We need 8,400 of these a year: single layers of the toothed core in an outer-rotor motor, for 300 cores 9.8 mm high.

All positions count from the motor's axis, angles from +x. Forty magnets pass outside at radius 62.5, with a 0.5 mm gap and 1.05 T in it, at up to 2,200 rpm. The core is glued on a hub 89.88 mm across, which has a round keyway 4 mm wide centred at radius 45.3, 90°.

There are 36 coils, 10° apart, the first at 5°. Each is one layer of 0.9 mm wire over 0.4 mm insulation, between radii 48.25 and 59.9. A 0.2 mm film, 3.8 mm wide, covers the bottom between coils from radius 48.02. Three sensors, 4.1 mm wide and 1.5 mm deep, sit between coils at 0°, -30° and -60°, centred at radius 61.1.

Twenty pole pairs at 2,200 rpm take the field through 733 cycles a second, so I take thin electrical steel, 0.35 mm M270-35A. The quantity pays for a compound die that cuts bore and outline in one stroke, which keeps the air gap even.

Teeth are 4.4 mm wide with 7.4 mm shoes. At the gap's 1.05 T a tooth carries 1.05 x 7.4 / 4.4 = 1.8 T, close to saturation; wider teeth would take room from the wire. The yoke, from the 90 mm bore to the 96 mm slot floor, carries half of that flux at 1.3 T.

The shoes leave 3.4 mm openings. At the three sensors these widen to 4.3 mm. A round key, 3.8 mm across, stands into the bore with 0.1 mm play on each side. The slot floor's corners have a 0.2 mm radius for the punch.

CAD program (CadQuery, mm):

```python
"""Lamination."""

import math
import cadquery as cq

SLOTS = 36
CORE_D = 124
SHEET = 0.35
CORE_BORE, SLOT_FLOOR_D, TOOTH_W = 90, 96, 4.4
SHOE_W, NECK_R, SHOE_R, PUNCH_R = 7.4, 60.1, 61, 0.2
SLOT_STEP = 360 / SLOTS
FIRST_TOOTH = SLOT_STEP / 2
KEY_D, KEY_R, KEY_ANGLE, KEY_PLAY = 4, 45.3, 90, 0.2
HALL_ANGLES, HALL_SEAT_W, HALL_R = (0, -30, -60), 4.3, 61.1
HALL_BODY = (1.5, 4.1, 3)


def turned(x, y, angle):
    """The point x, y turned about the axis."""
    c, s = math.cos(math.radians(angle)), math.sin(math.radians(angle))
    return x * c - y * s, x * s + y * c


def slot_corners():
    """The slot that lies along +x, anticlockwise from its mouth."""
    root = math.sqrt(SLOT_FLOOR_D**2 - TOOTH_W**2) / 2
    flank = [(CORE_D / 2 + 1, -SHOE_W / 2), (SHOE_R, -SHOE_W / 2), (NECK_R, -TOOTH_W / 2), (root, -TOOTH_W / 2)]
    side = [turned(x, y, FIRST_TOOTH) for x, y in flank]
    return side + [(x, -y) for x, y in reversed(side)]


slot = (
    cq.Workplane("XY")
    .polyline(slot_corners())
    .close()
    .extrude(SHEET)
    .edges("|Z")
    .edges("<X")
    .fillet(PUNCH_R)
)
slots = (
    cq.Workplane("XY")
    .polarArray(0, 0, 360, SLOTS)
    .eachpoint(lambda loc: slot.val().moved(loc))
)
key = (
    cq.Workplane("XY")
    .moveTo(*turned(KEY_R, 0, KEY_ANGLE))
    .circle((KEY_D - KEY_PLAY) / 2)
    .extrude(SHEET)
)

lamination = (
    cq.Workplane("XY")
    .circle(CORE_D / 2)
    .circle(CORE_BORE / 2)
    .extrude(SHEET)
    .union(key)
    .cut(slots)
)
for angle in HALL_ANGLES:
    seat = (
        cq.Workplane("XY")
        .box(2 * HALL_BODY[0], HALL_SEAT_W, SHEET, centered=(True, True, False))
        .translate((HALL_R, 0, 0))
        .rotate((0, 0, 0), (0, 0, 1), angle)
    )
    lamination = lamination.cut(seat)

result = lamination
```
